A rotating ball nut lifts and lowers a robot's tool shaft. Its belt pulley hangs under the nut. Datum: the nut's lower face, z up, axis vertical.
- Nut: 47 mm across, six M4 threads 10 mm deep on a 36 mm circle, opening downward. A 25 mm screw shaft passes through.
- Belt: HTD 5M, 15 mm wide, at z = -14.5 to 0.5, from a 24-tooth motor pulley; reduction 1.5:1.
- A fixed plate with a 64 mm hole round the nut lies at z = 2, close above.
- Below, inside a ring of 84 mm bore, other screw heads turn at z = -24.
- 2400 rpm; peak torque 5.6 N m.
- Must be concentric with the nut.
- Make 500 a year.

The belt runs almost level with the nut's face, so the pulley has to reach up around the nut. A recess 47 mm wide and 1.5 mm deep in its top does this and also centres it. The top then ends at z = 1.5, half a millimetre below the level of the fixed plate's underside.

The ratio gives 36 teeth, 56.2 mm over the tips. Between the recess and the tooth gaps 2.4 mm of metal remains, enough for a belt pull of 5.6 / 0.0286 = 196 N.

A second recess, 45 mm wide and 5.5 mm deep, takes the screw heads from below, so nothing hangs down toward the parts beneath. The web between is 11 mm thick, and M4 x 20 screws enter the nut by 9 mm.

One flange, 61 mm across, carries the belt's lower edge. I turn the blank from 6061-T6 and mill the teeth.

The model, in build123d:

```python
"""Nut pulley. Here z = 0 is the flange's upper face; the nut's lower face, the brief's datum, lies at z = 15."""

import math
from collections import namedtuple
from build123d import *

def circle_of(count, d, first=0.0):
    """Places spread evenly on a pitch circle."""
    turns = [math.radians(first + 360 * k / count) for k in range(count)]
    return [(d / 2 * math.cos(t), d / 2 * math.sin(t)) for t in turns]


CLEAR = {3: 3.4, 4: 4.5, 5: 5.5, 6: 6.6, 8: 9.0, 10: 11.0}
CAP = "ISO4762"
Bolts = namedtuple("Bolts", "kind m length points sink thread", defaults=(0, 0))  # sink: depth of the counterbore; thread: depth of the tapped hole
LEAD_IN = 0.5
NUT_D = 47
SPLINE_BOLTS = NUT_BOLTS = Bolts(CAP, 4, 20, circle_of(6, 36), 0, 10)
Pulley = namedtuple("Pulley", "teeth width bore hub_d hub_h", defaults=(0, 0))
BELT_PITCH = 5
PITCH_LINE = 0.57
GAP_DEPTH, GAP_R, GAP_FLARE, TIP_R = 2.16, 1.56, 7, 0.48  # the HTD 5M groove: a round bottom, flared flanks and rounded tips
RIM_T, RIM_H, NUT_PILOT, SHAFT_ROOM = 1.5, 2.4, 1.5, 27
NUT_PULLEY = Pulley(36, 16.5, SHAFT_ROOM)
NUT_RECESS = (45, 5.5)


def tip_radius(pulley):
    return pulley.teeth * BELT_PITCH / math.tau - PITCH_LINE


FACING = {"+Z": Rot(0, 0, 0), "-Z": Rot(180, 0, 0), "+X": Rot(0, 90, 0), "-X": Rot(0, -90, 0), "+Y": Rot(-90, 0, 0), "-Y": Rot(90, 0, 0)}
DOWN = (Align.CENTER, Align.CENTER, Align.MAX)


def seats(points, level, facing="+Z"):
    """Places on a face at that level, each with its z pointing out of the face."""
    lift = {"Z": lambda u, v: (u, v, level), "X": lambda u, v: (level, u, v), "Y": lambda u, v: (u, level, v)}[facing[1]]
    return [Pos(*lift(u, v)) * FACING[facing] for u, v in points]


def drilled(places, d, depth):
    with Locations(*places):
        Cylinder(d / 2, depth, align=DOWN, mode=Mode.SUBTRACT)


def chamfered(corners):
    """A turning profile of (radius, z) corners; a third number breaks that corner."""
    points = []
    for before, (r, z, *size), after in zip(corners[-1:] + corners[:-1], corners, corners[1:] + corners[:1]):
        ways = [(Vector(*other[:2]) - Vector(r, z)).normalized() for other in (before, after)]
        points += [(r + size[0] * way.X, z + size[0] * way.Y) for way in ways] if size else [(r, z)]
    return points


def turned(corners):
    """Revolves a turning profile about z."""
    with BuildSketch(Plane.XZ) as half:
        Polygon(*chamfered(corners), align=None)
    revolve(half.sketch, Axis.Z)


def pulley_profile(pulley, top=None, bottom=None):
    """A pulley's blank; top and bottom are recesses (diameter, depth) in its two ends."""
    tip, bore, foot = tip_radius(pulley), pulley.bore / 2, -RIM_T - pulley.hub_h
    hub = [(pulley.hub_d / 2, foot, LEAD_IN), (pulley.hub_d / 2, -RIM_T)] if pulley.hub_h else []
    lower = [(bore, foot + bottom[1]), (bottom[0] / 2, foot + bottom[1]), (bottom[0] / 2, foot, LEAD_IN)] if bottom else [(bore, foot, LEAD_IN)]
    upper = [(top[0] / 2, pulley.width, LEAD_IN), (top[0] / 2, pulley.width - top[1]), (bore, pulley.width - top[1])] if top else [(bore, pulley.width, LEAD_IN)]
    return lower + hub + [(tip + RIM_H, -RIM_T, 0.3), (tip + RIM_H, 0, 0.3), (tip, 0), (tip, pulley.width, 0.3)] + upper


def gap_centres(pulley):
    """For a gap that opens along x: the centres of its bottom and of the tip on its +y side, and the normal of the flank between them."""
    tip, along, normal = tip_radius(pulley), Vector(1, 0).rotate(Axis.Z, GAP_FLARE), Vector(0, 1).rotate(Axis.Z, GAP_FLARE)
    bottom = Vector(tip - GAP_DEPTH + GAP_R, 0)
    aside = bottom.dot(normal) + GAP_R + TIP_R
    return bottom, normal * aside + along * math.sqrt((tip - TIP_R) ** 2 - aside**2), normal


def tooth_gaps(pulley, z=0.0):
    bottom, tip, normal = gap_centres(pulley)
    root, flank, land = bottom + normal * GAP_R, tip - normal * TIP_R, tip + tip.normalized() * TIP_R
    with BuildSketch() as gap:
        with BuildLine():
            RadiusArc(bottom - (GAP_R, 0), root, GAP_R)
            Line(root, flank)
            RadiusArc(flank, land, -TIP_R)
            Polyline(land, land + (RIM_H, 0), (land.X + RIM_H, 0))
            mirror(about=Plane.XZ)
        make_face()
    with BuildSketch(Plane.XY.offset(z)) as gaps:
        with PolarLocations(0, pulley.teeth):
            add(gap.sketch)
    extrude(gaps.sketch, pulley.width, dir=(0, 0, 1), mode=Mode.SUBTRACT)


def toothed(pulley, top=None, bottom=None):
    turned(pulley_profile(pulley, top, bottom))
    tooth_gaps(pulley)


NUT_SEAT = (NUT_D, NUT_PILOT)

with BuildPart() as wheel:
    toothed(NUT_PULLEY, NUT_SEAT, NUT_RECESS)
    drilled(seats(NUT_BOLTS.points, NUT_PULLEY.width), CLEAR[NUT_BOLTS.m], NUT_PULLEY.width + RIM_T)

result = wheel.part
```
